Both sides of a robot forearm are open and need closing: one over a toothed belt, the other over a cable. One shape should serve both, which makes 40 a year.

Datum is the wrist axis, on the forearm's flat side face. That face is 60 mm high, rounded about the datum with a 30 mm radius, and ends 182 mm from the axis. The ring behind it carries the same flat on to 200 mm, but that flat is only 17 mm high at the ring's chamfered front edge and 39 mm high at most, from 186 mm on. M3 threads lie 52, 115 and 177 mm along, 26 mm above and below the middle.

Under the cover, pulleys at 0 and 106 mm stand 6.6 mm proud of the face and are up to 18 mm in diameter. The arm brushes against leaves and is wiped down. It carries no load beyond a knock.

One shape can serve both sides if it is symmetrical about the forearm's middle line, so I make it so. A mould for 40 a year would never pay; PA12 powder printing gives the hollow shell directly. It is then smoothed and painted so that it wipes clean.

The cover is 61 mm high, half a millimetre over the forearm at each edge, and runs from the rounded wrist end to 200 mm. It stands 10 mm out. Inside, an 8 mm deep room leaves 1.4 mm over the pulleys and a 2 mm face. The long walls are 2.5 mm.

The room ends at 178 mm, on the forearm's own face, and behind it the cover is solid. A room that ran on to 196 mm would pass the forearm's end at 182 mm, and there it would be wider than the ring's flat. That would leave a gap above and below the flat, 6 mm long and up to 16 mm high, where water and bits of leaf get in.

Four blocks inside the long edges and the solid rear end take the six M3 screws. The heads sit in deep counterbores on 4 mm of material, so nothing sticks out to catch leaves. The outer edge is rounded by 7 mm for the same reason. A low boss, 2.5 mm high, marks the wrist axis.

The part in FreeCAD (millimetres):

```python
"""Forearm cover. The origin lies on the wrist axis in the forearm's middle plane, 36 mm inside the side face; x runs along the forearm and -y points outward."""

import math
import FreeCAD as App
import Part
from FreeCAD import Vector

NEAR = Vector(0, -1, 0)
FAR = Vector(0, 1, 0)
SIDES = (-1, 1)


def polar(r, degrees):
    return r * math.cos(math.radians(degrees)), r * math.sin(math.radians(degrees))


CLEAR = {2: 2.4, 2.5: 2.9, 3: 3.4, 4: 4.5, 5: 5.5, 6: 6.6, 8: 9, 10: 11}
COUNTERBORE = {3: 6.2, 4: 7.8, 5: 9, 6: 11}
FORE_R = 30
FORE_Y = 36
FORE_COVER_SCREWS = [Vector(x, -FORE_Y - 4, side * 26) for x in (52, 115, 177) for side in SIDES]


def block(xs, ys, zs):
    return Part.makeBox(*(abs(b - a) for a, b in (xs, ys, zs)), Vector(min(xs), min(ys), min(zs)))


def bore(places, d, depth, start=0):
    return [Part.makeCylinder(d / 2, depth, place - NEAR * start, FAR) for place in places]


def counterbored(places, m, grip, above):
    return bore(places, CLEAR[m], grip) + bore(places, COUNTERBORE[m], above, -above)


def line(a, b):
    return Part.LineSegment(Vector(a[0], 0, a[1]), Vector(b[0], 0, b[1])).toShape()


def arc(a, b, c):
    return Part.Arc(*(Vector(x, 0, z) for x, z in (a, b, c))).toShape()


def across(edges, y0, y1):
    """Extrudes a side view (x, z) from y0 to y1."""
    face = Part.Face(Part.Wire(edges))
    return face.translated(Vector(0, y0, 0)).extrude(Vector(0, y1 - y0, 0))


def wrap(a, ra, b, rb):
    """The outline of a band round two circles."""
    heading = math.degrees(math.atan2(b[1] - a[1], b[0] - a[0]))
    touch = math.degrees(math.acos((ra - rb) / math.dist(a, b)))

    def spot(centre, r, turn):
        x, z = polar(r, heading + turn)
        return centre[0] + x, centre[1] + z

    p, q, r, s = spot(a, ra, touch), spot(a, ra, -touch), spot(b, rb, -touch), spot(b, rb, touch)
    return [arc(p, spot(a, ra, 180), q), line(q, r), arc(r, spot(b, rb, 0), s), line(s, p)]


def edges_at(shape, y):
    return [e for e in shape.Edges if abs(e.CenterOfMass.y - y) < 1e-4]


half = FORE_R + 0.5
corner = 9
mid = corner * math.sqrt(0.5)
xc, zc = 200 - corner, half - corner
outline = [
    arc((0, half), (-half, 0), (0, -half)),
    line((0, -half), (xc, -half)),
    arc((xc, -half), (xc + mid, -zc - mid), (200, -zc)),
    line((200, -zc), (200, zc)),
    arc((200, zc), (xc + mid, zc + mid), (xc, half)),
    line((xc, half), (0, half)),
]
cover = across(outline, -FORE_Y, -FORE_Y - 10)
cover = cover.makeFillet(7, edges_at(cover, -FORE_Y - 10))

# the boss over the wrist's axis blends into the face
boss = Part.makeCone(15, 11, 2.5, Vector(0, -FORE_Y - 10, 0), NEAR)
cover = cover.fuse(boss).removeSplitter()
cover = cover.makeFillet(6, [e for e in cover.Edges if isinstance(e.Curve, Part.Circle) and round(e.Curve.Radius, 3) in (15, 11)])

inner = wrap((0, 0), FORE_R - 2, (150, 0), FORE_R - 2)  # it ends on the forearm's own face
room = across(inner, -FORE_Y, -FORE_Y - 8)
room = room.makeFillet(4.5, edges_at(room, -FORE_Y - 8))
cover = cover.cut(room)

blocks = []
for place in FORE_COVER_SCREWS[:4]:  # the rear pair passes through the solid end
    x, z = place.x, place.z
    blocks.append(block((x - 5, x + 5), (-FORE_Y, -FORE_Y - 8.2), (z * 0.8, z * 1.08)))
cover = cover.fuse(blocks).removeSplitter()
cover = cover.cut(counterbored(FORE_COVER_SCREWS, 3, 4, 7))

result = cover.removeSplitter()
Part.show(result)
```
